- Four of these stand on a robot's upper plate, two in front and two behind, and carry three trays and a head.
- Heights are from the foot. Cross bolts are M5 and run front to back, in two rows 20 mm apart.
- Front pair: tray ledges at 250.5, 465.5 and 680.5 mm; head bracket at 721 and 756 mm, using the row nearer the robot's middle.
- Rear pair: tray beams at 259.5, 474.5 and 689.5 mm.
- Foot: two M5 × 20 screws, 20 mm apart, come up through a 6 mm plate.
- Gussets grip the outer narrow side at 21 and 101 mm with M5 screws, at heights that may need adjusting.
- Worst load: 33 N m of front-to-back bending near the foot.
- 6,000 a year, stocked as spares by the user.

Stock 20 × 40 mm slotted profile suits nearly every interface as it comes. Its two bores are 20 mm apart, so the foot only needs M5 threads, 18 mm deep for screws that enter 14 mm. Its side slots take the gussets' nuts at any height.

The 40 mm side lies across the robot, to give the two rows of bolts their pitch. Bending therefore works on the 20 mm depth. The section modulus that way is about 1.4 cm³, so 33 N m gives some 24 MPa, which is low for 6063-T6.

Every upright gets all sixteen 5.5 mm cross holes, though no position uses them all. One sawn length of 776 mm and one drilling jig then serve all four places, left and right, and the user stocks one spare. The closest holes, for ledge and beam of the same tray, are 9 mm apart and keep 3.5 mm of metal between them. The top ends 20 mm above the last bolt.

The part in CadQuery (millimetres):

```python
"""Upright."""

import cadquery as cq

TRAY_Z = (484, 699, 914)  # undersides
PASS = {3: 3.4, 4: 4.5, 5: 5.5, 6: 6.6, 10: 10.5}
UPPER_Z, UPPER_T = 223, 6
SHELF_Z = UPPER_Z + UPPER_T
UPRIGHT = (40, 20)  # 20 x 40 profile, slot 5
UPRIGHT_L = 776
CELL = 10  # from a profile's middle to its bores
SLOT, SLOT_LIP, SLOT_DEEP, BORE, BORE_THREAD = 5.2, 1.8, 6.3, 4.2, 18
BEAM = (40, 9)
HEAD_BOLT_Z = (950, 985)
SIDES = (-1, 1)


def both_sides(*corners):
    """An outline's corners, from the corners of its right half."""
    return [*corners, *[(-u, v) for u, v in reversed(corners)]]


def socket_levels(end):
    """The middles of the beams at the rear, and of the stubs that they lie on at the front."""
    return [z + end * BEAM[1] / 2 for z in TRAY_Z]


def profile():
    """The 20 x 40 profile with slot 5."""
    half = UPRIGHT[1] / 2
    groove = (
        cq.Workplane("XY")
        .polyline(both_sides((SLOT / 2, half + 1), (SLOT / 2, half - SLOT_LIP), (5.6, half - SLOT_LIP), (5.6, half - 3.3), (SLOT / 2, half - SLOT_DEEP)))
        .close()
        .extrude(UPRIGHT_L)
    )
    hollow = (
        cq.Workplane("XY")
        .polyline(both_sides((2.7, 8.2), (2.7, 6.1), (6.3, 2.5), (6.3, -2.5), (2.7, -6.1), (2.7, -8.2)))
        .close()
        .extrude(UPRIGHT_L)
    )
    bores = cq.Workplane("XY").pushPoints([(s * CELL, 0) for s in SIDES]).circle(BORE / 2).extrude(UPRIGHT_L)

    body = cq.Workplane("XY").rect(*UPRIGHT).extrude(UPRIGHT_L).edges("|Z").fillet(1.5)
    for s in SIDES:
        for turn in (0, 180, -90 * s):
            body = body.cut(groove.rotate((0, 0, 0), (0, 0, 1), turn).translate((s * CELL, 0, 0)))
    return body.cut(hollow).cut(bores)


STUB_Z, BEAM_Z = socket_levels(-1), socket_levels(1)
UPRIGHT_HOLES = [(s * CELL, z - SHELF_Z) for s in SIDES for z in (*STUB_Z, *BEAM_Z, *HEAD_BOLT_Z)]

bolt_holes = (
    cq.Workplane("XZ", origin=(0, UPRIGHT[1] / 2, 0))
    .pushPoints(UPRIGHT_HOLES)
    .circle(PASS[5] / 2)
    .extrude(UPRIGHT[1])
)
threads = cq.Workplane("XY").pushPoints([(s * CELL, 0) for s in SIDES]).circle(5 / 2).extrude(BORE_THREAD)  # M5

result = profile().cut(bolt_holes).cut(threads)
```
